Fourteen coil springs apply the brake of a rotary table. They push down on this part, which pulls the brake's cover with it. Heights are from the face on which the springs stand.

- Springs: 15 mm outside, on an 88 mm circle; 4.8 kN together, 5.45 when air lifts the brake.
- The cover's stem ends at +26.4, with a 36 mm recess 2.5 deep. Five M5 screws come down through it on a 46 mm circle, from 32.5 degrees, and reach 17.4 mm below its end. They must catch while the free springs still hold this part 12.2 mm further from the stem.
- The fixed hub's underside is at +1.4, with a 62 mm bore. It stops the lift, with up to 1.4 kN.
- A 6 mm pin in the hub, on the spring circle at 315 degrees, must stop rotation.
- Room: a 108 mm well, 16.6 mm deep below the springs. A 31.7 mm cable hole stays open.
- 200 a year.

The springs sit wide and low, while the cover's stem ends high inside a 62 mm bore. One turned C45 piece joins them: a disc 104 mm across and 7 thick, with a neck 60 mm across that rises 26.4 mm through the bore with 1 mm to spare all round.

The springs push 14 mm outside the neck. At full lift that is 5,450 N x 14 / (π x 60) = 405 N mm per mm, or 50 MPa in 7 mm of steel, so the disc hardly dishes.

The same flat face meets the hub after 1.4 mm and is the stop for the lift. No separate stop is needed.

A 35.84 mm nose, 2 mm high, centres the part in the stem. The M5 threads start at the neck's top and run 19 mm deep, so the screws catch while the springs are still long and never bottom. A 6.2 mm hole slides on the pin.

The part in CadQuery (millimetres):

```python
"""Spring plate. Hangs from the cover; the springs stand on z = 0, and that face stops the stroke against the hub."""

import math
import cadquery as cq

THROUGH_D = 31.7
RUN = 0.08  # play on each side of the nose, in the stem's recess
EDGE = 0.5  # lead-ins and broken edges
AIR_ANGLE = 135
COVER_PCD = 46
COVER_SCREWS = 5
COVER_TURN = 32.5
STROKE = 1.4
STEM_Z = 43
STEM_PILOT = (36, 2)
HUB_Z = 18
SPRING_PCD = 88
GUIDE_ANGLE = AIR_ANGLE + 180
GUIDE_HOLE_D = 6.2
SPRING_Z = HUB_Z - STROKE
SPRING_PLATE_D, SPRING_PLATE_T, SPRING_NECK_D = 104, 7, 60
PITCH = {5: 0.8, 6: 1, 8: 1.25}
TAP_DRILL = {5: 4.2, 6: 5, 8: 6.8}
COVER_THREAD = (5, 19)


def polar(radius, angle, centre=(0, 0)):
    return (centre[0] + radius * math.cos(math.radians(angle)), centre[1] + radius * math.sin(math.radians(angle)))


def on_circle(pcd, angles, centre=(0, 0)):
    return [polar(pcd / 2, angle, centre) for angle in angles]


def evenly(count, first=0):
    return [first + 360 * k / count for k in range(count)]


COVER_HOLES = on_circle(COVER_PCD, evenly(COVER_SCREWS, COVER_TURN))
GUIDE_HOLE = polar(SPRING_PCD / 2, GUIDE_ANGLE)


def pilot_depth(d, depth):
    """How deep a blind thread is drilled."""
    return depth + 3 * PITCH[d]


top, nose = STEM_Z - SPRING_Z, STEM_PILOT[0] - 2 * RUN
thread_d, thread_depth = COVER_THREAD

plate = (
    cq.Workplane("XY")
    .circle(SPRING_PLATE_D / 2)
    .extrude(-SPRING_PLATE_T)
    .edges("%CIRCLE")
    .chamfer(EDGE)
    .faces(">Z")
    .workplane()
    .circle(SPRING_NECK_D / 2)
    .extrude(top)
    .faces(">Z")
    .edges()
    .chamfer(EDGE)
    .faces(">Z")
    .workplane()
    .circle(nose / 2)
    .extrude(STEM_PILOT[1])
    .faces(">Z")
    .edges()
    .chamfer(EDGE)
    .faces(">Z")
    .workplane()
    .hole(THROUGH_D)
    .faces("<Z")
    .edges(cq.selectors.RadiusNthSelector(0))
    .chamfer(2 * EDGE)
)

plate = (
    plate.copyWorkplane(cq.Workplane("XY"))
    .pushPoints([GUIDE_HOLE])
    .hole(GUIDE_HOLE_D, SPRING_PLATE_T)
)

plate = (
    plate.copyWorkplane(cq.Workplane("XY", origin=(0, 0, top)))
    .pushPoints(COVER_HOLES)
    .hole(thread_d, thread_depth)
    .pushPoints(COVER_HOLES)
    .hole(TAP_DRILL[thread_d], pilot_depth(thread_d, thread_depth))
)

result = plate
```
